Please design the enclosure behind the 400 V, 32 A outlet of an outdoor generator set. The outlet sits in the canopy's rear panel, 1.52 mm steel sheet, and its live terminals would otherwise lie open to the damp intake air and to hands inside the canopy.

All positions are from the outlet's axis and the panel's inner face. The outlet's body is 60 mm across and reaches 28.5 mm inward. Four M5 nuts, 8.7 mm across, sit on the panel at 35 mm to each side and 35 mm up and down. An air baffle's flange begins 53 mm above the axis, and the panel's own bottom flange lies 63 mm below it.

A five-core 10 mm² cable, 18.4 mm thick, arrives through an M25 gland, whose thread reaches 10 mm in from its seat. The fitter wires the outlet in front of the panel, then pushes it home while the spare cable slides back through the loose gland. He tightens the gland last. Quantity: 300 a year.

Because the outlet is wired from outside, the enclosure needs no lid. It can be a plain five-sided box, welded to the panel round its open rim. I fold it from 1.52 mm DC01, the panel's own thickness, so neither side of that weld burns through first. Each corner is left open by about 2 mm for the folds, and is then seam-welded.

The box is 96 mm high. Its inner walls stand 46.5 mm from the axis and clear the M5 nuts by 7 mm, while its top stays 5 mm below the baffle's flange.

It is 90 mm deep. That leaves 60 mm behind the outlet's body, or 51.5 mm in front of the gland's thread, where the stiff 10 mm² cores can bend. The 170 mm width gives them another 53 mm on each side of the body.

The gland's hole is 25.3 mm, an easy fit for M25. It lies on the outlet's axis, so the spare cable slides straight back as the outlet goes in.

CAD program (FreeCAD, mm):

```python
"""Socket box. Seam-welded at its corners and to the rear panel, it shuts the socket's terminals in. The socket is wired in front of the panel
and screwed home, and then the gland is tightened on the cable.
The origin lies on the socket's axis, on the outside of the gland's wall. Z points into the canopy, and the open rim meets the panel's inner face at Z = -90."""

import FreeCAD as App
import Part
from FreeCAD import Vector

SKIN = 1.52
BEND_R = 1.5
BACK_BOX = (170, 96, 90)
GLAND_PLAY = 0.3


def block(span, run, top, bottom, r):
    """A block centred on the Z axis, with its two upper edges along Y rounded."""
    box = Part.makeBox(span, run, top - bottom, Vector(-span / 2, -run / 2, bottom))
    edges = [e for e in box.Edges
             if abs(e.CenterOfMass.z - top) < 1e-6 and abs(abs(e.CenterOfMass.x) - span / 2) < 1e-6]
    return box.makeFillet(r, edges)


def channel(span, run, depth, t):
    """A sheet along Y with both sides folded down."""
    outside = block(span, run, 0, -depth, BEND_R + t)
    inside = block(span - 2 * t, run + 2, -t, -depth - 10, BEND_R)
    return outside.cut(inside)


def tray(length, width, depth, t):
    """A sheet whose outside lies in the XY plane, with flanges of this depth folded inward and a relief at each corner."""
    g = BEND_R + t
    ends = channel(length, width - 2 * g, depth, t)
    sides = channel(width, length - 2 * g, depth, t).rotated(Vector(0, 0, 0), Vector(0, 0, 1), 90)
    return ends.fuse(sides).removeSplitter()


length, width, depth = BACK_BOX
p = tray(length, width, depth, SKIN)
p = p.cut(Part.makeCylinder((25 + GLAND_PLAY) / 2, 60, Vector(0, 0, -30)))

result = p
Part.show(result)
```
